Top support for the height adjustment of a mower's cutter. Datum: the cutter's axis, at the height of the guide rods' tops.

- Chassis: two bosses at (±62, 0), z = -71, for 4.2 mm screws.
- Rods: 8 mm, tapped M4 on top, at (±39.6, 39.6). Their spacing may be 0.4 mm out either way.
- Lift screw at (0, 56), M10. Its 608 bearing (22 x 7 mm) starts at z = 3 and takes 320 N up or down.
- Gearmotor at (0, 92), hung below with its face at z = 0: 16 mm spigot, four M3 screws on a 22 mm circle. The gears' centre distance must hold.
- Sensor board with its underside at z = 10, holes at (-15, -52) and (15, -46).
- The cutter's head rises to z = -3 inside a radius of 42 mm, with arms toward rods and screw. Its cable loops up through the middle.
- Lid at z = 23. Dry. 40,000 a year.

One moulding carries bearing, motor and sensor, so the gears' 36 mm centre distance is set by a single tool. PA6-GF30 suits the 320 N and the screwed joints.

The plate is 3 mm thick with a rim that stands 4 mm above it, and a 62 mm opening for the cable. Two hollow legs reach down to the chassis. They are cored from above with the same taper inside and out, so their wall stays at 2.9 mm over the whole length, and the screws go in through them.

The lift screw stands outside the line of the legs, so the rods must hold too. An upward 320 N pulls 320 x 56/39.6 = 450 N on the pair, taken by an M4 screw in each. One rod sits in a round seat and places the bridge; the other has a slot with 0.5 mm each way for the spacing error.

The bearing is pressed into a 21.9 mm seat. Two bosses beside it take screws with washers that keep it down.

CAD program (build123d, mm):

```python
"""Lift bridge, drawn where it lies in the mower: the brief's datum is at (-125, 0, 227), with the same axes."""

import math
from build123d import *

WALL = 3
DRAFT = 1                      # degrees, where nothing else is said
BIG, SMALL = (4.2, 3.4, 12, 9, 4.8), (2.9, 2.3, 9, 6.4, 3.3)
ROD_D = 8
SEAT_608 = 21.9
CUT_X = -125
LIFT_R = 56
LEG_R = 62
LEG_ANGLES = (0, 180)
LEG_FOOT = 156
BRIDGE_Z = 227
LIFT_D = 10
ROD_ANGLES = (135, 45)
ROD_PLAY = 0.5
MODULE = 1
PINION_TEETH = 18
GEAR_TEETH = 54
CUT_AT = (CUT_X, 0)
RODS = [(CUT_X + LIFT_R * math.cos(math.radians(a)), LIFT_R * math.sin(math.radians(a))) for a in ROD_ANGLES]
LIFT_AT, LIFT_MOTOR_AT, HOME_AT = (CUT_X, LIFT_R), (CUT_X, LIFT_R + MODULE * (PINION_TEETH + GEAR_TEETH) / 2), (CUT_X, -52)
HALL_BOARD = (40, 22, [(-15, 0), (15, 6)])
HOME_Z = 237


def tan(degrees):
    return math.tan(math.radians(degrees))


def polar(r, degrees, centre=(0, 0)):
    return centre[0] + r * math.cos(math.radians(degrees)), centre[1] + r * math.sin(math.radians(degrees))


def inset(corners, d):
    """The polygon with each side moved inward by d."""
    p = [Vector(c[0], c[1]) for c in corners]
    turn = math.copysign(1, sum(a.cross(b).Z for a, b in zip(p, p[1:] + p[:1])))
    normals = [Vector(0, 0, turn).cross((b - a).normalized()) for a, b in zip(p, p[1:] + p[:1])]
    moved = [q + (n + m) * (d / (1 + n.dot(m))) for q, n, m in zip(p, normals[-1:] + normals, normals)]
    return [(q.X, q.Y, *c[2:]) for q, c in zip(moved, corners)]


def outline(corners, z=0, d=0):
    """A closed outline at height z through corners (x, y, radius), moved inward by d; the radii follow."""
    p, n = [Vector(c[0], c[1], z) for c in inset(corners, d)], len(corners)
    turn, ends = math.copysign(1, sum(a.cross(b).Z for a, b in zip(p, p[1:] + p[:1]))), []
    for i, c in enumerate(corners):
        a, b = (p[i - 1] - p[i]).normalized(), (p[(i + 1) % n] - p[i]).normalized()
        r = max(c[2] - d * math.copysign(1, b.cross(a).Z * turn), 0.3) if len(c) > 2 and c[2] else 0
        half = math.acos(max(a.dot(b), -1)) / 2
        middle = p[i] + (a + b).normalized() * (r / math.sin(half) - r) if r else None
        ends.append((p[i] + a * (r / math.tan(half)), middle, p[i] + b * (r / math.tan(half)), r))
    edges = []
    for e, following in zip(ends, ends[1:] + ends[:1]):
        if e[3]:
            edges.append(Edge.make_three_point_arc(*e[:3]))
        edges.append(Edge.make_line(e[2], following[0]))
    return Wire(edges)


def prism(corners, z0, z1, d=0):
    return Solid.extrude(Face(outline(corners, z0, d)), (0, 0, z1 - z0))


def stack(*wires):
    return Solid.make_loft(list(wires), ruled=True)


def pad(corners, root, tip, d=0, draft=DRAFT):
    """A drafted prism that has the outline (moved inward by d) at height root, and narrows toward height tip."""
    return stack(outline(corners, root, d), outline(corners, tip, d + abs(tip - root) * tan(draft)))


def peg(at, d, root, tip, draft=DRAFT):
    """A drafted round boss or core pin at (x, y): d across at height root, narrowing toward height tip."""
    base, h = Plane((*at, root), z_dir=(0, 0, math.copysign(1, tip - root))), abs(tip - root)
    return Solid.make_cone(d / 2, d / 2 - h * tan(draft), h, base) if draft else Solid.make_cylinder(d / 2, h, base)


def bore(at, d, z0, z1):
    return peg(at, d, z0, z1, 0)


def turned(profile, at=(0, 0)):
    """A solid of revolution about an upright axis at (x, y), from its section (r, z, corner radius)."""
    return Solid.revolve(Face(Plane.XZ * outline(profile)), 360, Axis.Z).moved(Location((*at, 0)))


def boss(at, root, tip, screw=BIG, draft=0.7):
    """A drafted boss for a thread-forming screw."""
    return peg(at, screw[3] + 2 * abs(tip - root) * tan(draft), root, tip, draft)


def pilot(at, mouth, way, screw=BIG):
    """The pilot hole of that screw with its lead-in, from the height of its mouth up (way 1) or down (-1)."""
    r, depth = screw[1] / 2, screw[2]
    return turned([(0, mouth), (r + 0.4, mouth), (r, mouth + way * 0.5), (r, mouth + way * depth), (0, mouth + way * depth)], at)


def seat(at, d, mouth, floor, lead=0.5):
    """A plain seat for a bearing, bush, rod or seal, with a lead-in at its mouth."""
    way = math.copysign(1, floor - mouth)
    return turned([(0, mouth), (d / 2 + lead * 0.6, mouth), (d / 2, mouth + way * lead), (d / 2, floor), (0, floor)], at)


def moved_by(at, points):
    return [(at[0] + x, at[1] + y) for x, y in points]


def placed(place, points):
    """Where the points (x, y) of a placed piece lie, seen from above."""
    return [tuple((place * Location((*at, 0))).position)[:2] for at in points]


def oblong(a, b, d):
    """The corners of a slot from a to b, d wide, with nearly full ends."""
    way = (Vector(b) - Vector(a)).normalized() * (d / 2)
    return [(p[0] + s * way.X - t * way.Y, p[1] + s * way.Y + t * way.X, d / 2 - 0.1) for p, s, t in ((a, -1, -1), (b, 1, -1), (b, 1, 1), (a, -1, 1))]


def circle_of(r, count, start=0, centre=(0, 0)):
    return [polar(r, start + 360 * k / count, centre) for k in range(count)]


CUT = Mode.SUBTRACT
LEGS = [polar(LEG_R, a, CUT_AT) for a in LEG_ANGLES]
LIFT_MOTOR_SCREWS = circle_of(11, 4, 45, LIFT_MOTOR_AT)
HOME_PLACE = Location((*HOME_AT, HOME_Z))
HOME_SCREWS, BEARING_SCREWS = placed(HOME_PLACE, HALL_BOARD[2]), circle_of(14.2, 2, 0, LIFT_AT)

top, mouth = BRIDGE_Z + WALL, BRIDGE_Z - 2.5
slot = lambda d: oblong(*moved_by(RODS[1], [(-ROD_PLAY, 0), (ROD_PLAY, 0)]), d)
plan = [(CUT_X + s * x, y, r) for s, order in ((1, 1), (-1, -1)) for x, y, r in [(26, -66, 8), (73, -14, 10), (73, 14, 10), (50, 58, 12), (20, 110, 14)][::order]]
with BuildPart() as bridge:
    add(pad(plan, BRIDGE_Z, top + 4))
    add(pad(plan, top + 5, top, 2.4), mode=CUT)
    add([peg(at, 17.5, BRIDGE_Z + 1, LEG_FOOT, 0.8) for at in LEGS] + [peg(LIFT_AT, 27.6, top - 1, top + 7)] + [boss(at, top - 1, HOME_Z, SMALL) for at in HOME_SCREWS])
    add([peg(RODS[0], 12, BRIDGE_Z + 1, mouth), pad(slot(12), BRIDGE_Z + 1, mouth)] + [boss(at, top - 1, top + 7, SMALL) for at in BEARING_SCREWS])
    add([seat(LIFT_AT, SEAT_608, top + 7, top), bore(LIFT_AT, 17, top - 0.6, top + 1), bore(LIFT_AT, LIFT_D + 1, BRIDGE_Z - 1, top), bore(LIFT_MOTOR_AT, 16.1, BRIDGE_Z - 1, top + 1), bore(CUT_AT, 62, BRIDGE_Z - 1, top + 1)], mode=CUT)
    add([hole for at in LEGS for hole in (peg(at, 11.8, top + 0.5, LEG_FOOT + WALL, 0.8), bore(at, BIG[4], LEG_FOOT - 1, LEG_FOOT + 4))], mode=CUT)
    # The first rod places the bridge; the second lies in a slot, which takes up the shrinkage of bridge and chassis
    add([seat(RODS[0], ROD_D + 0.1, mouth, BRIDGE_Z), bore(RODS[0], 4.5, BRIDGE_Z - 1, top + 1)], mode=CUT)
    add([stack(*[outline(slot(ROD_D + 0.1), z, d) for z, d in ((mouth, -0.3), (mouth + 0.5, 0), (BRIDGE_Z, 0))]), prism(slot(4.5), BRIDGE_Z - 1, top + 1)], mode=CUT)
    add([bore(at, 3.4, BRIDGE_Z - 1, top + 1) for at in LIFT_MOTOR_SCREWS] + [pilot(at, HOME_Z, -1, (*SMALL[:2], 8.6)) for at in HOME_SCREWS], mode=CUT)
    add([pilot(at, top + 7, -1, (*SMALL[:2], 11)) for at in BEARING_SCREWS], mode=CUT)

result = bridge.part
```
